Design the top shell of an operator's button box that stands on a training bench. Two side cheeks, 1.5 mm thick, will be welded to its ends and will follow whatever section you choose; they also hold the box down. Over the cheeks the box should be 180 mm wide.

It carries six push buttons with M19 barrels and 22 mm rims, and one emergency stop with an M22 barrel and a 26 mm head. The stop stands 26 mm proud of the panel, the buttons about 2 mm. The buttons reach 35 mm and the stop 34 mm behind the panel's face, and their nuts measure up to 29 mm over corners. Wires need a further 10 mm or more below them. The cable comes up through the bench 100 mm behind the box's front edge.

Students stand in front and look down at it. The stop gets hit with a flat hand, and that must not press a neighbouring button. 100 boxes a year.

One strip of 1.5 mm steel sheet, laser-cut and folded three times, forms front, sloping panel, top and back. It is 177 mm wide, so the cheeks bring it to 180. The underside stays open for the cable.

The panel slopes at 23° toward a student who looks down. It rises from a 32 mm front to 67 mm, and the box is 130 mm deep. Under the lower row the panel is 48 mm above the bench. A button reaches down 35 x cos 23° = 32 mm, which leaves 15 mm for wires.

Four buttons stand in the lower row and two with the stop in the upper one, all at 42 mm pitch. Between the stop's head and the nearest button's rim, in the lower row, there are 14 mm. The stop also stands 24 mm higher than the buttons, so a flat hand meets it first. Holes are 19.2 and 22.3 mm.

The hood is tumbled before welding, and the whole box is powder coated after.

CAD program (CadQuery, mm):

```python
"""Box hood."""

import math
import cadquery as cq

BOX_W = 180
BOX_D = 130
BOX_FRONT = 32
BOX_H = 67
BOX_SLOPE = 23
BOX_T = 1.5
BOX_KNEE = (BOX_H - BOX_FRONT) / math.tan(math.radians(BOX_SLOPE))
BUTTON_PITCH, BUTTON_ROWS, BUTTON_HOLE, STOP_HOLE = 42, (40, 72), 19.2, 22.3


def rounded_prism(points, r):
    """Side outline extruded over the width, with every bend above the open bottom rounded."""
    return (
        cq.Workplane("YZ")
        .polyline(points)
        .close()
        .extrude(BOX_W / 2 - BOX_T, both=True)
        .edges("|X and (not <Z)")
        .fillet(r)
    )


BOX_SIDE = [(BOX_D, 0), (BOX_D, BOX_H), (BOX_KNEE, BOX_H), (0, BOX_FRONT), (0, 0)]
BOX_INSIDE = [
    (BOX_D - BOX_T, 0),
    (BOX_D - BOX_T, BOX_H - BOX_T),
    (BOX_KNEE + BOX_T * math.tan(math.radians(BOX_SLOPE / 2)), BOX_H - BOX_T),
    (BOX_T, BOX_FRONT - BOX_T * math.tan(math.radians((90 - BOX_SLOPE) / 2))),
    (BOX_T, 0),
]
BOX_FACE = cq.Plane(
    origin=(0, 0, BOX_FRONT),
    xDir=(1, 0, 0),
    normal=(0, -math.sin(math.radians(BOX_SLOPE)), math.cos(math.radians(BOX_SLOPE))),
)
PLAIN_BUTTONS = [((k - 1.5) * BUTTON_PITCH, BUTTON_ROWS[0]) for k in range(4)]
GREEN_BUTTON, RED_BUTTON, STOP_BUTTON = [((k - 1) * BUTTON_PITCH, BUTTON_ROWS[1]) for k in range(3)]


def make_box_hood():
    # inside radii of one thickness
    hood = rounded_prism(BOX_SIDE, 2 * BOX_T).cut(rounded_prism(BOX_INSIDE, BOX_T))
    return (
        hood.copyWorkplane(cq.Workplane(BOX_FACE))
        .pushPoints(PLAIN_BUTTONS + [GREEN_BUTTON, RED_BUTTON])
        .circle(BUTTON_HOLE / 2)
        .cutBlind(-BOX_T - 0.2)
        .pushPoints([STOP_BUTTON])
        .circle(STOP_HOLE / 2)
        .cutBlind(-BOX_T - 0.2)
    )


result = make_box_hood()
```
